- Right wall of a travelling tool head; joins back plate, motor plate, cap, foot and covers. 50 a year.
- Datum: bottom front corner. Heights go up, depths to the rear.
- Back plate, 8 mm thick, meets the inner face at depth 44 to 52, up to height 165.5; M4 threads at depth 48, heights 18, 82 and 146.
- Motor plate, 10 mm thick, at height 187 to 197; M4 threads at height 192, depths 28 and 86.
- The foot lies under the bottom edge, the cap at height 248. Sheet covers close the front, the rear at depth 107.5 and the box's underside at height 165.5.
- The bridge's front cover stands at depth 55, the bridge's top at height 138; a cable chain on the bridge, behind the head from depth 123, reaches height 158 where it lies flat.
- Width: inner face 51 mm and outer face 61 mm from the head's middle.
- An end-stop blow puts about 70 N into it. The head accelerates, so mass counts.

The bridge decides the outline. Below height 165.5 the side is 54 mm deep and clears the bridge's cover by 1 mm. Above, it steps back to 107.5 mm over the bridge, in front of the chain, and encloses the motor.

The loads are low, but screws enter its top, front and lower edges, so the rim needs the full 10 mm. M4 threads take cap and foot, M3 threads the covers. Between the rims two pockets, 6 mm deep, leave a 4 mm web. They take out about 0.1 kg of 0.48 kg. The band between them stays solid where the motor plate is screwed on.

Five countersunk M4 holes face outward, so the head's flank is smooth.

It is milled from 6061 plate: outline and pockets from the inside, countersinks from the outside. The step's two corners have a 3.5 mm radius, for the cutter inside and to clear the rear cover's fold outside.

CAD program (CadQuery, mm):

```python
"""Right head side. x runs right from the head's middle, y ahead, z up.

The brief's datum, the bottom front corner, lies at y 6, z 274: depth is 6 - y, height is z - 274.
"""

import cadquery as cq

PITCH = {3: 0.5, 4: 0.7}
CLEARANCE = {4: 4.5}

SHEET = 1.5
MOTOR_WALL = 10
WEB_Y = -81
WING_TOP = 35
HEAD_W, HEAD_SIDE, HEAD_REAR, HEAD_FRONT, HEAD_TOP, CAP_T, BOX_LOW = 122, 10, -103, 6, 528, 6, 438
HEAD_IN, CAP_Z = HEAD_W / 2 - HEAD_SIDE, HEAD_TOP - CAP_T
HEAD_BACK, BACK_T, HEAD_LOW, HEAD_FOOT_T = WEB_Y + WING_TOP, 8, 274, 6
MOTOR_PLATE_Z = 461
SCREW_X = 55.5

# Screw places on the outer side, as (y, z)
BACK_SCREWS = [(HEAD_BACK + BACK_T / 2, z) for z in (292, 356, 420)]
PLATE_SCREWS = [(y, MOTOR_PLATE_Z + MOTOR_WALL / 2) for y in (-80, -22)]


def pocket(ys, zs, depth=6, r=6):
    """A round-cornered pocket, sunk from the inner side."""
    return (
        cq.Workplane("YZ", origin=(HEAD_IN, sum(ys) / 2, sum(zs) / 2))
        .rect(ys[1] - ys[0], zs[1] - zs[0])
        .extrude(depth)
        .edges("|X")
        .fillet(r)
    )


def blind_thread(body, face, points, m, reach):
    """Thread 1.6 pitches past the screw's reach, with the core drill as much deeper again."""
    depth = reach + 1.6 * PITCH[m]
    return (
        body.copyWorkplane(face)
        .pushPoints(points)
        .hole(m, depth)
        .copyWorkplane(face)
        .pushPoints(points)
        .hole(m - PITCH[m], depth + 1.6 * PITCH[m])
    )


rear, step, back = HEAD_REAR + SHEET, BOX_LOW + SHEET, HEAD_BACK - 2

# Side plate, with both corners of the step rounded
body = (
    cq.Workplane("YZ", origin=(HEAD_IN, 0, 0))
    .polyline([(back, HEAD_LOW), (HEAD_FRONT, HEAD_LOW), (HEAD_FRONT, CAP_Z), (rear, CAP_Z), (rear, step), (back, step)])
    .close()
    .extrude(HEAD_SIDE)
    .edges("|X")
    .edges(cq.selectors.BoxSelector((HEAD_IN, rear - 1, step - 1), (HEAD_W / 2, back + 1, step + 1)))
    .fillet(3.5)
)

# Pockets in the inner side
body = body.cut(pocket((-33, -7), (HEAD_LOW + 18, 445)))
body = body.cut(pocket((-92, -7), (477, 507)))

# Countersunk M4 holes for the back and the motor plate
body = (
    body.copyWorkplane(cq.Workplane("YZ", origin=(HEAD_W / 2, 0, 0)))
    .pushPoints(BACK_SCREWS + PLATE_SCREWS)
    .cskHole(CLEARANCE[4], 2.24 * 4, 90)
)

# Threads for the cap, the foot, the box and the face
top = cq.Workplane("XY", origin=(0, 0, CAP_Z))
foot = cq.Workplane("YX", origin=(0, 0, HEAD_LOW))
under_step = cq.Workplane("YX", origin=(0, 0, step))
front = cq.Workplane("ZX", origin=(0, HEAD_FRONT, 0))

body = blind_thread(body, top, [(SCREW_X, y) for y in (-96, -67, -56, -26, -13)], 4, 12 - CAP_T)
body = blind_thread(body, foot, [(y, SCREW_X) for y in (-28, -4)], 4, 12 - HEAD_FOOT_T)
body = blind_thread(body, under_step, [(y, SCREW_X) for y in (-88, -58)], 3, 6 - SHEET)
body = blind_thread(body, front, [(z, SCREW_X) for z in (295, 400, 505)], 3, 8 - 2)

result = body
```
